The first gear in the planetary drive of a prosthetic hand sits directly on the shaft of a small coreless motor.

- Shaft: 2 mm, with a flat 0.7 mm from its axis.
- The motor's bearings must not take any pressing force when the gear goes on.
- Mates: three planets of 20 teeth, module 0.3, shift −0.15, pressure angle 20°, 2.4 mm wide, on a 5.4 mm radius.
- The fixed ring round the planets has 56 teeth, and the stage must reduce 4.5 to 1.
- Speed 13,500 rpm; torque 8.4 mN m, with 13 mN m for 30 ms at each reversal.
- Greased. 1,200 pieces a year.

A reduction of 4.5 against a ring of 56 teeth calls for 16 teeth, and a shift of +0.15 matches the planets. The gear is as wide as they are, 2.4 mm.

The tooth load is small: 13 mN m on a 2.4 mm radius is 5.4 N, shared by three planets. Heat-treated 42CrMo4 can be hobbed as it is, and I leave out any later hardening.

A press fit would push on the motor's bearings, so the bore is 2.03 mm and slides on with room for adhesive. The bore has a flat of its own, 0.715 mm from the axis. The flat takes the torque, and the adhesive takes up the play and keeps the gear from creeping along the shaft. About 1 mm of steel remains between bore and tooth roots.

CAD program (CadQuery, mm):

```python
"""Motor pinion."""

from math import acos, cos, degrees, pi, radians, sin, sqrt, tan
import cadquery as cq


def polar(radius, angle):
    return radius * cos(radians(angle)), radius * sin(radians(angle))


PRESSURE_ANGLE, BACKLASH = 20, 0.03
SUN_GEAR = (0.3, 16, 0.15)


def tip_diameter(gear):
    return gear[0] * (gear[1] + 2 + 2 * gear[2])


PLANET_W = 2.4
MOTOR_SHAFT = 2
MOTOR_FLAT, BOND = 0.7, 0.03  # the pinion slides onto the shaft's flat and is bonded, so that no press loads the motor's bearings


def flank(gear):
    """(radius, angle from the middle) along a tooth's side, from root to tip."""
    module, teeth, shift = gear
    angle, pitch = radians(PRESSURE_ANGLE), module * teeth / 2
    base = pitch * cos(angle)
    root, tip = pitch - (1.25 - shift) * module, tip_diameter(gear) / 2 + 0.03
    thick = pi / 2 + 2 * shift * tan(angle) - BACKLASH / module
    radii = [root, base, (2 * base + tip) / 3, tip]
    rolls = [acos(min(base / r, 1)) for r in radii]
    return [(r, degrees(thick / teeth + tan(angle) - angle - tan(roll) + roll)) for r, roll in zip(radii, rolls)]


def tooth_gaps(gear, width):
    """What the hob takes out. A tooth is centred on +X."""
    pitch = 360 / gear[1]
    one = [polar(r, a) for r, a in flank(gear)]
    other = [polar(r, pitch - a) for r, a in flank(gear)]
    gap = (
        cq.Workplane("XY")
        .moveTo(*one[0])
        .lineTo(*one[1])
        .threePointArc(one[2], one[3])
        .lineTo(*polar(tip_diameter(gear) / 2 + 0.3, pitch / 2))
        .lineTo(*other[3])
        .threePointArc(other[2], other[1])
        .lineTo(*other[0])
        .close()
        .extrude(width)
        .val()
    )
    return cq.Workplane("XY").polarArray(0, 0, 360, gear[1]).eachpoint(lambda loc: gap.moved(loc), True)


def pinion_bore(width):
    """A round, with a flat toward +x."""
    r, flat = (MOTOR_SHAFT + BOND) / 2, MOTOR_FLAT + BOND / 2
    half = sqrt(r**2 - flat**2)
    return (
        cq.Workplane("XY")
        .moveTo(flat, half)
        .threePointArc((-r, 0), (flat, -half))
        .close()
        .extrude(width)
    )


gear = SUN_GEAR
width = PLANET_W

result = (
    cq.Workplane("XY")
    .circle(tip_diameter(gear) / 2)
    .extrude(width)
    .cut(tooth_gaps(gear, width))
    .cut(pinion_bore(width))
)
```
